- Carries a robot's hand on the wrist's tilt motor. Two a year; left and right should be the same piece.
- Datum: where the wrist's axes cross, z along the motor's shaft, y up.
- Shaft: 6 mm, with a flat 0.5 deep from z = 15 to 27. The joint must have no play, and must come apart for service.
- Hand: a force sensor 45 mm across, top face at y = -40, four M3 threads at x and z = ±10.
- A second support, a plate on the motor's far end, lands at z = -17 with two M3 screws at x = ±4.5, y = -37.
- The motor and its frame swing within 24 mm of the shaft's axis, from z = -23 to 15.5.
- Load: 4.8 N m peak about the shaft, and as much across it.

The yoke is an L milled from 7075: a foot 6 mm thick on the force sensor, and an upright 8 mm thick on the shaft. The upright starts at z = 16, just beyond the motor's screw heads. The foot's top is at y = -34, so the swinging frame clears it by 10 mm.

A set screw would work loose under reversing torque. The shaft lies in a 6 mm seat that is open on one side, and a separate steel bar with two M3 screws presses on its flat. The yoke's face stays 0.2 mm below the flat, so all the force reaches the shaft. At 2.5 kN a screw, the flat's half width of 1.66 mm holds 5 kN x 1.66 mm = 8.3 N m before an edge lifts, against 4.8.

The foot runs back to z = -17, where two M3 threads take the second support.

The model, in CadQuery:

```python
"""Hand yoke. z along the second wrist axis, y up. The shaft's seat opens toward x, where its clamp lies."""

import cadquery as cq

PITCH = {2: 0.4, 2.5: 0.45, 3: 0.5, 4: 0.7, 5: 0.8, 6: 1, 8: 1.25}  # ISO 261
TAP_DRILL = {2: 1.6, 2.5: 2.05, 3: 2.5, 4: 3.3, 5: 4.2, 6: 5, 8: 6.8}
CLEARANCE = {2: 2.4, 2.5: 2.9, 3: 3.4, 4: 4.5, 5: 5.5, 6: 6.6, 8: 9}  # ISO 273
CLAMP_GAP = 0.2  # stays open between the yoke's face and the bar that clamps the shaft


def tapped(face, points, size, depth):
    """Blind tapped holes: the thread, and below it the tap drill's run-out and point."""
    core, end = TAP_DRILL[size], depth + 2 * PITCH[size]
    tool = (
        cq.Workplane("XZ")
        .polyline([
            (0, 0), (size / 2, 0), (size / 2, -depth),
            (core / 2, -depth), (core / 2, -end), (0, -end - 0.3 * core),
        ])
        .close()
        .revolve(360, (0, 0), (0, 1))
        .val()
    )
    return face.pushPoints(points).eachpoint(lambda loc: tool.moved(loc), True)


WRIST_SHAFT = 6
FLAT = 0.5
CLAMP_SCREWS = [(5.5, 0), (-5.5, 0)]
CLAMP_FACE = WRIST_SHAFT / 2 - FLAT - CLAMP_GAP  # of a hub, from the shaft's axis
WRIST_SENSOR = (45, -56, -40)
WRIST_BOLTS = [(10, 10), (-10, 10), (10, -10), (-10, -10)]
YOKE_CHEEK = (-23, -17)
YOKE_SCREWS = [(4.5, 0), (-4.5, 0)]
YOKE_HUB = (16, 24)

low = WRIST_SENSOR[2]
hub_middle = sum(YOKE_HUB) / 2
hub_width = YOKE_HUB[1] - YOKE_HUB[0]

hub = (
    cq.Workplane("XY", origin=(0, 0, YOKE_HUB[0]))
    .polyline([
        (16, low + 6), (10, -13.2), (CLAMP_FACE, -13.2), (CLAMP_FACE, 9),
        (-9.5, 9), (-9.5, -8), (-16, low + 6),
    ])
    .close()
    .extrude(hub_width)
)
for x, y, radius in [(CLAMP_FACE, -13.2, 4.6), (-9.5, 9, 3), (-9.5, -8, 10)]:
    hub = hub.edges(cq.selectors.NearestToPointSelector((x, y, hub_middle))).fillet(radius)

plate = (
    cq.Workplane("XY")
    .box(32, 6, YOKE_HUB[1] - YOKE_CHEEK[1], centered=(True, False, False))
    .translate((0, low, YOKE_CHEEK[1]))
    .edges("|Y and <Z")
    .fillet(7)
)

shaft_seat = cq.Workplane("XY", origin=(0, 0, YOKE_HUB[0])).circle(WRIST_SHAFT / 2).extrude(hub_width)
bolt_holes = (
    cq.Workplane("XZ", origin=(0, low, 0))
    .pushPoints(WRIST_BOLTS)
    .circle(CLEARANCE[3] / 2)
    .extrude(-6)
)
clamp_face = cq.Workplane("YZ", origin=(CLAMP_FACE, 0, hub_middle))
cheek_face = cq.Workplane(cq.Plane((0, low + 3, YOKE_CHEEK[1]), (1, 0, 0), (0, 0, -1)))

result = (
    hub.union(plate)
    .cut(shaft_seat)
    .cut(tapped(clamp_face, CLAMP_SCREWS, 3, 7.5))
    .cut(bolt_holes)
    .cut(tapped(cheek_face, YOKE_SCREWS, 3, 7))
)
```
